Needed: the lid of a small gearbox that drives a floor robot's brush. Datum: brush axis; x toward the motor; z outward from the gearbox's mounting face.

The case's rim is at z 12.6. Its outline joins circles of radius 13.4 at x 0, 19.8 at x 20 and 14.6 at x 40, with a 1.6 mm wall. Screws of 2.2 mm come through at (8.5, 25), (14, −23) and (56.5, 0).

Two shafts need their outer ends held. An acetal spindle at x 0, 4 mm across, ends at z 14 in a 0.4 mm chamfer and turns at 1,300 rpm; a jam puts 9 N on it here. A fixed 2 mm steel pin at x 20 ends at z 12.9, and its gear, 34.7 mm across, reaches z 11.1.

Keep hair and dust out. No grease. 60,000 a year.

The lid doubles as a bearing, so its material follows from the acetal spindle: PA6 runs dry against it better than acetal would. At 9 N the pressure over the 2 mm of bore between its lead-in and the spindle's chamfer is 9 / (4 × 2) = 1.1 MPa, and only during a jam.

The plate is 1.6 mm thick and follows the case's outline, with three ears for the screws. Two bosses reach in to z 11.3. One has a blind 4.2 mm bore for the spindle. The other has a blind 2.05 mm bore for the pin, and its end keeps the gear in place with 0.2 mm of play.

A through bore would let hair and dust in, by the gap of 0.1 mm all round the spindle. So this bore ends blind at z 14.4, 0.4 mm beyond the spindle's end, under a cap 7 mm across that rises to z 15.4; that is 1.2 mm above the plate, and lower than the screws' heads.

A lip 1 mm wide locates the lid inside the wall. It is only 0.9 mm deep because the large gear passes beneath it: 0.6 mm remains.

Moulded as a flat lid with the sprue on the outside, it needs no slides.

The part in build123d (millimetres):

```python
"""Brush gear cover."""

import math
from build123d import *

DRAFT = 0.6
CASE = 1.6
SMALL_CLEAR = 2.5
IDLER_AT = 20
BRUSH_MOTOR_AT = 40
GEARBOX_DEPTH, GEARBOX_SCREWS = 12.6, [(8.5, 25), (14, -23), (56.5, 0)]
PLANES = {"Z": (Plane.XY, 1), "X": (Plane.YZ, 1), "Y": (Plane.XZ, -1)}


def polar(r, angle, about=(0, 0)):
    return about[0] + r * math.cos(math.radians(angle)), about[1] + r * math.sin(math.radians(angle))


def outline(*points):
    """A closed polygon; a third number rounds that corner."""
    face = Face(Wire.make_polygon([p[:2] for p in points]))
    for x, y, r in (p for p in points if len(p) == 3):
        face = face.fillet_2d(r, [face.vertices().sort_by_distance((x, y, 0))[0]])
    return face if face.normal_at().Z > 0 else -face


def disc(d, at=(0, 0)):
    return Face(Wire.make_circle(d / 2, Plane((*at, 0))))


def discs(d, points):
    return [disc(d, at) for at in points]


def belted(a, ra, b, rb):
    """Two circles and the tangents that join them."""
    way = math.degrees(math.atan2(b[1] - a[1], b[0] - a[0]))
    turn = math.degrees(math.acos((ra - rb) / math.dist(a, b)))
    p, q, r, s = polar(ra, way + turn, a), polar(ra, way - turn, a), polar(rb, way - turn, b), polar(rb, way + turn, b)
    return Face(Wire([Edge.make_three_point_arc(p, polar(ra, way + 180, a), q), Edge.make_line(q, r), Edge.make_three_point_arc(r, polar(rb, way, b), s), Edge.make_line(s, p)]))


def prisms(sketch, start, end, draft=DRAFT, way="Z"):
    """The sketch extruded along an axis, true to size at start and narrowing toward end."""
    plane, sign = PLANES[way]
    base, length, solids = plane.offset(sign * start), sign * (end - start), []
    for face in [f for s in (sketch if isinstance(sketch, list) else [sketch]) for f in s.faces()]:
        solid = Solid.extrude(base * face, base.z_dir * length)
        if draft:
            sides = [f for f in solid.faces() if abs(f.normal_at().dot(base.z_dir)) < 0.5]
            solid = solid.draft(sides, base if length > 0 else -base, draft)
        solids.append(solid)
    return solids


def pad(sketch, start, end, draft=DRAFT, way="Z"):
    add(prisms(sketch, start, end, draft, way))


def pocket(sketch, start, end, draft=DRAFT, way="Z"):
    add(prisms(sketch, start, end, draft, way), mode=Mode.SUBTRACT)


def holes(d, points, start, end, way="Z"):
    pocket(discs(d, points), start, end, 0, way)


def spun(*profile):
    """A profile of (r, z) revolved about z, with its seam toward -y."""
    return Solid.revolve(Plane.XZ * outline(*profile), 360, Axis.Z).rotate(Axis.Z, -90)


def seat(d, mouth, floor, at=(0, 0), lead=0.3):
    """A bore with a lead-in chamfer at its mouth."""
    into = math.copysign(1, floor - mouth)
    add(Pos(*at) * spun((0, mouth), (d / 2 + lead, mouth), (d / 2, mouth + lead * into), (d / 2, floor), (0, floor)), mode=Mode.SUBTRACT)


GEAR_PIN_D = 2


def gearbox_outline(inset=0):
    idler = (IDLER_AT, 0)
    return belted((0, 0), 13.4 - inset, idler, 19.8 - inset).fuse(belted(idler, 19.8 - inset, (BRUSH_MOTOR_AT, 0), 14.6 - inset))


def gearbox_ears():
    return [belted(at, 2.8, (at[0] + (IDLER_AT - at[0]) / 4, at[1] * 0.7), 3) for at in GEARBOX_SCREWS]


top = GEARBOX_DEPTH + CASE
with BuildPart() as cover:
    pad([gearbox_outline(), *gearbox_ears()], GEARBOX_DEPTH, top, 0)
    pad(gearbox_outline(CASE + 0.15).cut(gearbox_outline(CASE + 1.15)), GEARBOX_DEPTH, GEARBOX_DEPTH - 0.9, 0)
    pad([disc(7), disc(5, (IDLER_AT, 0))], GEARBOX_DEPTH, GEARBOX_DEPTH - 1.3, 0)
    pad(disc(7), top, top + 1.2, 0)  # a cap keeps hair and dust out of the spindle's bore
    seat(4.2, GEARBOX_DEPTH - 1.3, top + 0.2)
    seat(GEAR_PIN_D + 0.05, GEARBOX_DEPTH - 1.3, top - 1.1, (IDLER_AT, 0))
    holes(SMALL_CLEAR, GEARBOX_SCREWS, GEARBOX_DEPTH, top)

result = cover.part
```
